- Job: brings water at 98 °C from below a worktop to a kettle that a robot sets down and takes away.
- Datum: the worktop's surface at the spout's foot.
- Foot: a 3 mm stainless tray with a 19.3 mm hole. A 20 mm threaded shank joins on below.
- Kettle: its axis is 130 mm in front, and its rim is 88 mm across at a height of 151 mm. Leave at least 15 mm above the rim.
- Inside runs a 5 mm PTFE hose that carries the water. It is pushed through after forming, and a 16 mm bung holds it at the outlet.
- Load: a knock of 50 N at the top.
- Nothing may stand higher than 300 mm.
- Wet, and wiped daily. 100 a year.

The spout is a guard and guide for the hose, so a plain bent tube is enough. I take 304, 19 mm across with a 1.5 mm wall. It welds to the tray, and its 16 mm bore suits the bung.

It rises 250 mm, crosses 130 mm to the kettle's axis and drops 70 mm. The outlet is therefore 180 mm up, 29 mm above the rim.

Both bends have a 40 mm radius, about twice the diameter, so one tool makes them and the hose slides round without kinking. Between them 50 mm stay straight, and 30 mm at the outlet, where the bung sits.

A knock of 50 N at the top puts 12.5 N m on the foot. With a section modulus of 335 mm³ that is 37 N/mm², which will not bend it.

CAD program (FreeCAD, mm):

```python
"""Spout."""

import math

import FreeCAD as App
import Part
from FreeCAD import Vector

SPOUT_D, SPOUT_WALL, SPOUT_REACH, SPOUT_HEIGHT, SPOUT_BEND, SPOUT_DROP = 19, 1.5, 130, 250, 40, 70
across = SPOUT_D
bore = SPOUT_D - 2 * SPOUT_WALL
low = 0

bend_z = SPOUT_HEIGHT - SPOUT_BEND
diag = SPOUT_BEND * math.sqrt(0.5)

p1 = Vector(0, 0, low)
p2 = Vector(0, 0, bend_z)
m1 = Vector(-SPOUT_BEND + diag, 0, bend_z + diag)
p3 = Vector(-SPOUT_BEND, 0, SPOUT_HEIGHT)
p4 = Vector(-SPOUT_REACH + SPOUT_BEND, 0, SPOUT_HEIGHT)
m2 = Vector(-SPOUT_REACH + SPOUT_BEND - diag, 0, bend_z + diag)
p5 = Vector(-SPOUT_REACH, 0, bend_z)
p6 = Vector(-SPOUT_REACH, 0, SPOUT_HEIGHT - SPOUT_DROP)

path = Part.Wire([
    Part.LineSegment(p1, p2).toShape(),
    Part.Arc(p2, m1, p3).toShape(),
    Part.LineSegment(p3, p4).toShape(),
    Part.Arc(p4, m2, p5).toShape(),
    Part.LineSegment(p5, p6).toShape(),
])


def sweep(diameter):
    profile = Part.Wire([Part.makeCircle(diameter / 2, p1)])
    return path.makePipeShell([profile], True, False)


spout = sweep(across).cut(sweep(bore))

result = spout
Part.show(result)
```
